- Closes the far end of a 48 mm square aluminium axis housing and carries the free end of its drive screw.
- Datum: housing end face, on the screw's axis.
- Housing: M4 threads, 11 deep, on a 40 square; an octagonal recess 2.5 deep, its diagonal flats 25 from the axis.
- Bearing: 625 (5 x 16 x 5), free of thrust. The screw's tip reaches 6.5 past the datum.
- The carriage may run into the inner face with 200 N, the most that the motor can push at low speed, and must not touch the bearing.
- A 16 wide steel dust strip ends on top, 22.5 above the axis, under a clamp 8.5 long with two M3 screws 9 apart, 4.25 from the datum.
- Outer face: four M4 threads on a 24 square, which can carry the module on end.
- Length available: 25.
- Workshop dust; 50,000 a year.

Bosses, ribs and pilots on one small piece, 50,000 times a year, point to die casting in A380. The cap is 16 mm long and hollowed 13 mm deep from the housing side. Ribs 2 mm thick tie the bearing's boss to the four bosses of the outer threads.

The bearing's bore is cast with 0.4 mm of stock and then bored to 16.03 mm. That leaves a gap for retaining compound. The seat is 5.5 mm deep, so the ring lies 0.5 mm below the face that the carriage can strike.

Four corner pilots enter the housing's recess with 0.25 mm of play, so the cap can settle on the screw's line. The screw heads sit in corner notches 5 mm deep, below the outer face. On top, a flat 19 mm wide takes strip and clamp, over a 4.5 mm wall tapped for the M3 screws.

The model, in CadQuery:

```python
"""Bearing cap. z = 0 on the housing's end face and z points away from the housing; y is up."""

import cadquery as cq
from math import radians, sqrt, tan

BODY = 48
HALF = BODY / 2
CORNER_R = 1.2
GROOVE_FROM, GROOVE_TO, GROOVE_DEPTH = 8, 16, 1.5
DECK = HALF - GROOVE_DEPTH
CAP_SCREW_SQUARE = 40
INSIDE = 20
POCKET_DIAGONAL = 25
CAP_T, CAP_SEAT = 16, 11
CAP_NOTCH_AT, CAP_NOTCH_R = 22.5, 8.2
FACE_SQUARE = 24
RELIEF_W, RELIEF_DEPTH, RELIEF_L, RELIEF_R = 12, 3.3, 6, 1.5  # the notch at the foot of the outer face
FACE_THREAD = 6.5
CLAMP_SEAT, CLAMP_SEAT_W = 9, 21
DRAFT, CORE_DRAFT = 1, 2.5
CAP_FLOOR, CAP_ROOF, CAP_CORNER = 3, 18, 32
CAP_BOSS_D, CAP_ROOM_R = 7, 1
PILOT_L, PILOT_T, PILOT_H, PILOT_PLAY = 4, 2.2, 2, 0.25
BEARING_D = 16
BEARING_W = 5
BEARING_SEAT_D = BEARING_D + 0.03
BEARING_SUNK, BEARING_BOSS_D, BEARING_RELIEF_D, RIB_T = 0.5, 21, 13.5, 2
CAST_STOCK, LEAD_IN = 0.4, 0.4
CLAMP_L = 8.5
CLAMP_SCREW_GAP = 9
CLAMP_AT = CLAMP_L / 2
SEAT_DRAFT = 1.5
PITCH = {2: 0.4, 3: 0.5, 4: 0.7}
CLEARANCE = {2: 2.4, 3: 3.4, 4: 4.5}
RUN_OUT = 2  # pitches drilled past a thread's end
DRILL_POINT = 118
DIAGONAL = cq.Plane(origin=(0, 0, 0), xDir=(1, 1, 0), normal=(0, 0, 1))  # x towards a corner


def square(side):
    return [(u * side / 2, v * side / 2) for u, v in ((1, 1), (-1, 1), (-1, -1), (1, -1))]


def both_sides(points):
    return points + [(-u, v) for u, v in reversed(points)]


def point_length(d):
    return d / 2 / tan(radians(DRILL_POINT / 2))


def drill_depth(size, thread, run_out=RUN_OUT):
    return thread + run_out * PITCH[size]


def turned(*profile):
    """A solid of revolution about z from (radius, z) corners."""
    return cq.Workplane("XZ").polyline(profile).close().revolve(360, (0, 0, 0), (0, 1, 0))


def placed(tool, points):
    """Copies of a tool at the given points."""
    return cq.Workplane("XY").pushPoints(points).eachpoint(lambda loc: tool.val().moved(loc))


def tapped_hole(size, thread, run_out=RUN_OUT, through=False):
    """The room of a tapped hole with a chamfered mouth, from z = 0 down."""
    r, core, lead = size / 2, (size - PITCH[size]) / 2, size / 20
    mouth = [(0, 0), (r + lead, 0), (r, -lead), (r, -thread)]
    if through:
        return turned(*mouth, (0, -thread))
    deep = drill_depth(size, thread, run_out)
    return turned(*mouth, (core, -thread), (core, -deep), (0, -deep - point_length(2 * core)))


def body_outline():
    """The grooved square that housing and caps share."""
    ridge = [(GROOVE_FROM + GROOVE_DEPTH, DECK), (GROOVE_FROM, HALF)]
    groove = [(GROOVE_TO, HALF), (GROOVE_TO - GROOVE_DEPTH, DECK), *ridge]
    side = [(v, u) for u, v in groove]
    points = [(u, -v) for u, v in reversed(groove)] + [(HALF, -HALF)] + [(u, -v) for u, v in side]
    points += side[::-1] + [(HALF, HALF)] + groove
    outline = cq.Wire.makePolygon([cq.Vector(u, v, 0) for u, v in both_sides(points)], close=True)
    corners = [v for v in outline.Vertices() if min(abs(v.Center().x), abs(v.Center().y)) > DECK]
    return outline.fillet2D(CORNER_R, corners)


def rounded_edge(edge):
    """True for the pocket edges to round: all above the mouth but the seams where a boss's flanks meet its round."""
    c = edge.Center()
    return c.z > CAP_ROOM_R and abs(abs(c.x) + abs(c.y) - FACE_SQUARE) > 0.01


def cap_pockets():
    """The hollow side of a cap, round the bosses of the face's holes; ribs tie these to the bearing's boss."""
    deep = CAP_T - CAP_FLOOR
    room = (
        cq.Workplane("XY")
        .polyline(both_sides([(CAP_CORNER - CAP_ROOF, -CAP_ROOF), (INSIDE, INSIDE - CAP_CORNER),
                              (INSIDE, CAP_CORNER - INSIDE), (CAP_CORNER - CAP_ROOF, CAP_ROOF)]))
        .close()
        .extrude(deep, taper=CORE_DRAFT)
    )
    bearing_boss = cq.Workplane(DIAGONAL).circle(BEARING_BOSS_D / 2).extrude(deep, taper=-CORE_DRAFT)
    bosses = (
        cq.Workplane(DIAGONAL)
        .polarArray(FACE_SQUARE / sqrt(2) + CAP_BOSS_D / 2, 0, 360, 4)
        .slot2D(2 * CAP_BOSS_D, CAP_BOSS_D)
        .extrude(deep, taper=-CORE_DRAFT)
    )
    ribs = (
        cq.Workplane(DIAGONAL)
        .polarArray(FACE_SQUARE / 2, 0, 360, 4)
        .rect(FACE_SQUARE / 2, RIB_T)
        .extrude(deep, taper=-CORE_DRAFT)
    )
    pockets = room.cut(bearing_boss).cut(bosses).cut(ribs)
    return pockets.edges().filter(rounded_edge).fillet(CAP_ROOM_R)


def cap_screw_core():
    """The cored clearance hole of a corner screw."""
    r = CLEARANCE[4] / 2
    return turned((0, 0), (r + CAP_SEAT * tan(radians(CORE_DRAFT)), 0), (r, CAP_SEAT), (0, CAP_SEAT))


def corner_notch():
    """The recess in which a corner screw's head sits."""
    foot = CAP_NOTCH_R - (CAP_T - CAP_SEAT) * tan(radians(2 * DRAFT))
    notch = turned((0, CAP_SEAT), (foot, CAP_SEAT), (CAP_NOTCH_R, CAP_T), (0, CAP_T))
    return notch.edges("<Z").fillet(0.5)


def cap_shell(pockets):
    """The casting before the bearing's core is taken out."""
    relief = (
        cq.Workplane("XY", origin=(0, -HALF, CAP_T))
        .placeSketch(cq.Sketch().rect(RELIEF_W, 2 * RELIEF_DEPTH).vertices().fillet(RELIEF_R))
        .extrude(-RELIEF_L, taper=SEAT_DRAFT)
    )
    pilots = (
        cq.Workplane(DIAGONAL)
        .polarArray(POCKET_DIAGONAL - PILOT_PLAY - PILOT_T / 2, 0, 360, 4)
        .rect(PILOT_T, PILOT_L)
        .extrude(-PILOT_H, taper=DRAFT)
        .edges("<Z")
        .chamfer(LEAD_IN)
    )
    return (
        cq.Workplane("XY")
        .add(body_outline())
        .toPending()
        .extrude(CAP_T, taper=DRAFT)  # draft for the die
        .cut(placed(corner_notch(), square(2 * CAP_NOTCH_AT)))
        .cut(relief)
        .cut(pockets)
        .cut(placed(cap_screw_core(), square(CAP_SCREW_SQUARE)))
        .union(pilots)
    )


def finish_cap(casting):
    """The clamp's seat, its two M3 holes, and the four M4 holes that fix the module on end."""
    face_hole = tapped_hole(4, FACE_THREAD).translate((0, 0, CAP_T))
    clamp_hole = tapped_hole(3, DECK - CAP_ROOF + 1, through=True).rotate((0, 0, 0), (1, 0, 0), -90)
    clamp_seat = cq.Workplane("XY", origin=(0, DECK, 0)).box(
        CLAMP_SEAT_W, 2 * GROOVE_DEPTH, CLAMP_SEAT, centered=(True, False, False)
    )
    return (
        casting.cut(clamp_seat)
        .cut(placed(clamp_hole, [(u * CLAMP_SCREW_GAP / 2, DECK, CLAMP_AT) for u in (-1, 1)]))
        .cut(placed(face_hole, square(FACE_SQUARE)))
    )


def bearing_core():
    """The bearing's seat as cast, with stock, and the room for the screw's end behind it."""
    deep, slope = CAP_T - CAP_FLOOR, tan(radians(CORE_DRAFT))
    seat, bore, relief = BEARING_SUNK + BEARING_W - CAST_STOCK, BEARING_D / 2 - CAST_STOCK, BEARING_RELIEF_D / 2
    core = turned((0, 0), (bore, 0), (bore - seat * slope, seat),
                  (relief, seat), (relief - (deep - seat) * slope, deep), (0, deep))
    return core.edges(">Z").fillet(1)


def bearing_cap_casting():
    return cap_shell(cap_pockets()).cut(bearing_core())


finished = finish_cap(bearing_cap_casting())
seat_r, seat_depth = BEARING_SEAT_D / 2, BEARING_SUNK + BEARING_W
cap = finished.cut(
    turned((0, 0), (seat_r + LEAD_IN, 0), (seat_r, LEAD_IN), (seat_r, seat_depth), (0, seat_depth))
)

result = cap
```
